A drone's tailplane sits on top of its fin and must come off for repair. Design the piece between them. One per aircraft, 60 a year.

Datum: the fin's top face and its trailing edge, with distances forward.
- Fin top: chord 260 mm, symmetrical, 15% thick, tapering upward by 0.3 mm per mm. Its rear 81 mm belongs to the rudder's line and stays free.
- A 25 mm tube spar, 200 forward, rises out of the fin into the tailplane. It takes side and fore-and-aft loads, and the tailplane's roll.
- The tailplane's midplane lies 85 mm up, and its skin is about 20 mm below that at the thickest point.
- Two M5 bolts come down at 226 and 106, through 15 mm openings in that skin, and clamp on seats 75 mm up.
- Servo leads rise at 172 and need a 10 mm passage.
- The tailplane bears down with 235 N at touchdown.
- Sun, rain, −20 °C.

The piece is a fairing outside and a bracket inside. Printed in PA12, both come as one part, which at this number saves a mould. Paint shields it from the sun.

The outside carries the fin's taper on upward in a 1.6 mm wall over a 2 mm floor. The top is cut to the tailplane's own curve with 0.8 mm of gap, so the bolts clamp on their seats and never on the thin edge.

Those seats are two posts, 13 mm across, standing on the floor. They carry the up and down loads: 235 N on two posts is about 1 MPa. They must also stop the tailplane from turning about the spar, which is round and can't. There a rear post that stood free would be too weak: a push of 20 N at the tailplane's tip, 0.57 m out, is 11.4 N m, or about 120 N on that post, 94 mm behind the spar. Over 75 mm this would bend its foot with up to 9 N m, or 42 MPa, nearly all that PA12 bears, and the floor under it is only 2 mm thick. So a 3 mm web ties the rear post to both side walls, from the floor to 65 mm up. Only the post's top 10 mm is left to bend, with 1.2 N m, or about 6 MPa. The walls, 28 mm apart, take the 9 N m down to the floor with some 320 N each, or 10 MPa over 20 mm of their length. A 5 mm notch on each side of the post's foot lets rain through.

Each post has a 6.4 mm hole, 13 mm deep, for a threaded insert, with 3.3 mm of wall round it. The usual M5 heat-set insert wants that size; a 6 mm hole would be 0.4 mm too small.

A sleeve 40 mm high, with a 25.3 mm bore, is glued round the spar. It ties the cap down and keeps it square. The leads pass through a 10 mm hole in the floor.

The part in build123d (millimetres):

```python
"""Fin cap. Carries the tailplane on the fin's spar. Its origin is on the tailplane's midplane, 85 above the fin's top face, at the trailing edge; y runs aft and z up."""

from typing import NamedTuple
from build123d import *

PRINT_WALL = 1.6
LOW = (Align.CENTER, Align.CENTER, Align.MIN)
HIGH = (Align.CENTER, Align.CENTER, Align.MAX)
CREST, KNEE, HALF_THICKNESS = 0.3, 0.55, 0.075  # shares of the chord
WEDGE = 2 * HALF_THICKNESS / (2 - CREST - KNEE)  # slope of the straight part
SKIN = 0.9


class Panel(NamedTuple):
    """A tapered surface along x, with its trailing edge on the x axis. Camber shifts thickness from the lower to the upper side."""

    root: float
    tip: float
    root_chord: float
    tip_chord: float
    spar_y: float
    lead_y: float
    spar_z: float = 0
    camber: float = 0

    def chord(self, x):
        return self.root_chord + (self.tip_chord - self.root_chord) * (abs(x) - self.root) / (self.tip - self.root)


FIN = Panel(46, 650, 440, 260, spar_y=-200, lead_y=-172)
TAILPLANE = Panel(0, 571, 250, 210, spar_y=-170, lead_y=-129)
TAIL_EDGE_Y, TAILPLANE_Z = 2220, 735
FIN_SPAR = (25, 1)
LEAD_D = 10  # hole in the floor for the servo leads
TAIL_BOLTS_Y = (-226, -106)
TAIL_SEAT_Z = -10
TAIL_BOSS_D = 13
POST_WEB = (28, 3, 65)  # ties the rear post to the side walls; its ends lie within them
RAIN_NOTCH = 5  # on each side of that post's foot
SURFACE_CHORD = 80
HINGE_GAP = 0.8
FIN_SEAT = Pos(0, TAIL_EDGE_Y, 0) * Rot(0, -90, 0)
TAIL_SEAT = Pos(0, TAIL_EDGE_Y, TAILPLANE_Z)


def quarter(start, corner, end):
    """Control points of a quarter ellipse from start to end."""
    return [Vector(point) + (Vector(corner) - Vector(point)) * pull for point, pull in ((start, 0), (start, 0.5523), (end, 0.5523), (end, 0))]


def aerofoil_points(panel, x, side, grow, end):
    """Nose, corner, crest, corner, knee and end of one side of the section at x, as y and z; grow counts from the skin's inside."""
    chord, share = panel.chord(x) - SKIN, 1 + side * panel.camber
    nose, top = -chord - grow, side * (HALF_THICKNESS * chord * share + grow)
    knee, tail = [(y, side * (grow - y * WEDGE * share)) for y in (chord * (KNEE - 1), end)]
    return (nose, 0), (nose, top), (chord * (CREST - 1), top), (chord * ((CREST + KNEE) / 2 - 1), top), knee, tail


def aerofoil_side(panel, x, side, grow, end):
    nose, nose_corner, crest, rear_corner, knee, tail = aerofoil_points(panel, x, side, grow, end)
    with BuildLine() as line:
        Bezier(*quarter(nose, nose_corner, crest))
        Bezier(crest, rear_corner, knee)
        Line(knee, tail)
    return line.edges()


def aerofoil(panel, x, grow, end):
    with BuildSketch() as section:
        with BuildLine():
            for side in (1, -1):
                add(aerofoil_side(panel, x, side, grow, end))
            Line(*(aerofoil_points(panel, x, side, grow, end)[-1] for side in (1, -1)))
        make_face()
    return section.sketch


def spanwise(section, start, stop):
    """The straight loft along x from section(start) to section(stop), with a kink where it crosses the middle."""
    with BuildPart() as solid:
        for x in (start, 0, stop) if start < 0 < stop else (start, stop):
            with BuildSketch(Plane.YZ.offset(x)):
                add(section(x))
        loft(ruled=True)
    return solid.part


HINGED_END = -SURFACE_CHORD - HINGE_GAP
CAP_SLEEVE = 40

seat, floor = TAIL_SEAT.inverse() * FIN_SEAT, FIN.tip - TAILPLANE_Z
with BuildPart() as cap:
    add(seat * spanwise(lambda x: aerofoil(FIN, x, SKIN, HINGED_END), FIN.tip, TAILPLANE_Z - 2))
    add(seat * spanwise(lambda x: aerofoil(FIN, x, SKIN - PRINT_WALL, HINGED_END - PRINT_WALL), FIN.tip + 2, TAILPLANE_Z), mode=Mode.SUBTRACT)
    add(spanwise(lambda x: aerofoil(TAILPLANE, x, SKIN + 0.8, 0), -40, 40), mode=Mode.SUBTRACT)
    with Locations((0, FIN.spar_y, floor)):
        Cylinder(FIN_SPAR[0] / 2 + 2.5, CAP_SLEEVE, align=LOW)
    with Locations((0, TAIL_BOLTS_Y[1], floor)):
        Box(*POST_WEB, align=LOW)
        with Locations((0, 0, 2)):
            Box(TAIL_BOSS_D + 2 * RAIN_NOTCH, 2 * POST_WEB[1], RAIN_NOTCH, align=LOW, mode=Mode.SUBTRACT)
    with Locations(*[(0, y, TAIL_SEAT_Z) for y in TAIL_BOLTS_Y]):
        Cylinder(TAIL_BOSS_D / 2, TAIL_SEAT_Z - floor, align=HIGH)
        Hole(3.2, 13)  # for an M5 heat-set insert
    with Locations((0, FIN.spar_y, floor)):
        Cylinder(FIN_SPAR[0] / 2 + 0.15, CAP_SLEEVE, align=LOW, mode=Mode.SUBTRACT)
    with Locations((0, FIN.lead_y, floor)):
        Cylinder(LEAD_D / 2, 6, mode=Mode.SUBTRACT)

result = cap.part
```
